A plate is needed to carry the zoom camera and the swivel motor inside the crawler's camera pod, 150 a year.

Datum: the swivel axis, with y toward the window and z up. The pod's room is 27 mm in radius, cut flat at y 18 with 6.2 mm corners. Camera and motor lie against the plate's inner face. The camera has M2 threads at y -19, z ±7. The motor's shaft is at y 0, z -19.5, with a 4 mm boss 0.8 high and M1.6 threads 4.5 either side, 1.5 deep in holes that run on to 4. Four pairs of M3 standoffs, screwed together through the plate, clamp it at y ±13.5, z ±17.5.

A 33 mm gear turns about the datum, 3.3 mm from the inner face, and the motor's 8 mm pinion starts at 3.4. A clutch spring of 20 mm and its clip reach back through the plate's plane. Torque on the plate is 0.6 N m at most.

The gear leaves 3.3 mm, so the plate is 3 thick. I mill it from 6061, which keeps the motor's hole and the outline in one setting and so holds the gears' centre distance; the posts' holes have 0.1 mm of play a side and don't locate the plate.

The outline follows the room with 0.06 mm of play, so the plate also centres itself in the pod. A 22 mm hole in the middle gives the spring and clip 1 mm all round.

The motor's boss sits in a 4.1 mm hole. Its two screws lie partly under the pinion, so their heads go into 3.3 mm counterbores, 1.5 deep. A 1.6 mm head then stands only 0.1 proud, 0.3 short of the pinion. The 1.5 mm left under it lets an M1.6 x 3 screw use the motor's full thread. The camera's screws and the posts lie outside the gear, so plain 2.4 and 3.2 mm holes do there.

The part in CadQuery (millimetres):

```python
"""Camera plate. X is the brief's y and Y its z; Z runs from the inner face, at 0, toward the gear."""

import cadquery as cq

HEAD_MODULE = 0.5
SWIVEL_PINION = 14
SWIVEL_TEETH = 64
SWIVEL_MOTOR_Z = -HEAD_MODULE * (SWIVEL_PINION + SWIVEL_TEETH) / 2
DISC_SPRING = (10.2, 20, 0.5, 1.15)
N20_SCREW_X = 4.5
POD_ROOM_R = 27
POD_FLAT = 18
POD_POSTS = [(y, z) for y in (-13.5, 13.5) for z in (-17.5, 17.5)]
PLATE_T = 3
CAMERA_SCREWS = [(-19, -7), (-19, 7)]

flat = (
    cq.Workplane("XY")
    .box(20, 60, PLATE_T, centered=(False, True, False))
    .translate((POD_FLAT - 0.06, 0, 0))
)

plate = (
    cq.Workplane("XY")
    .circle(POD_ROOM_R - 0.06)
    .extrude(PLATE_T)
    .cut(flat)
    .edges("|Z and >X")
    .fillet(6.2)
)

plate = (
    plate.faces(">Z")
    .workplane(origin=(0, 0, 0))
    .pushPoints(POD_POSTS)
    .hole(3.2)
    .pushPoints([(0, 0)])
    .hole(DISC_SPRING[1] + 2)  # for the clutch
    .pushPoints([(0, SWIVEL_MOTOR_Z)])
    .hole(4.1)
    .pushPoints([(y, SWIVEL_MOTOR_Z) for y in (-N20_SCREW_X, N20_SCREW_X)])
    .cboreHole(1.8, 3.3, PLATE_T / 2)
    .pushPoints(CAMERA_SCREWS)
    .hole(2.4)
)

result = plate
```
